The end of a conveyor drum needs a hub that closes the shell and carries it in a ball bearing. Datum is the drum's end face. The steel shell is bored to 90 mm for 20 mm inwards, down to a small shoulder, and the hub stays in it for good. The bearing is a 6004, with 20 mm bore and 12 mm width, held in a side plate; its near face is 13 mm outside the datum. The inner ring must turn with the hub. Behind the bearing the plate's hole narrows to 36 mm. Belt tension puts up to 1 kN on each hub, at 46 rpm. Ninety a year, three to a machine.

Disc and shaft are one piece, turned from bar, so the journal runs true to the fit in the drum. S355 is strong enough and welds to the shell.

The disc is 89.95 mm in diameter and 20 mm thick: it slides into the bore and fills it to the end face, where a 0.5 mm chamfer takes the weld.

A 25 mm neck bridges the 13 mm to the bearing, and its end is the shoulder for the inner ring. The journal is 20.01 mm for a light press fit and 12 mm long, so it ends flush with the bearing.

The bearing's middle is 19 mm from the disc. There 1 kN bends the neck with 19 N m, which is 12 MPa. The neck's size comes from the shoulder, not from strength.

The model, in CadQuery:

```python
"""Drum hub. z runs outwards from the disc's inner face; the drum's end face, the datum, is at z = 20."""

import cadquery as cq

DRUM_L = 264
STRINGER_GAP = 270
STRINGER_T = 10
DRUM_SEAT_W = 12
DRUM_JOURNAL = 20
HUB_D = 90
HUB_T = 20
END_PLATE_X = STRINGER_GAP / 2 + STRINGER_T


def hub():
    shoulder = HUB_T + END_PLATE_X - DRUM_L / 2
    disc = (
        cq.Workplane("XY")
        .circle((HUB_D - 0.05) / 2)
        .extrude(HUB_T)
        .faces("<Z").edges().chamfer(1)
        .faces(">Z").edges().chamfer(0.5)
    )
    return (
        disc
        .faces(">Z").workplane()
        .circle(25 / 2)
        .extrude(shoulder - HUB_T)
        .faces(">Z").workplane()
        .circle((DRUM_JOURNAL + 0.01) / 2)
        .extrude(DRUM_SEAT_W)
        .faces(">Z").edges().chamfer(0.5)
    )


result = hub()
```
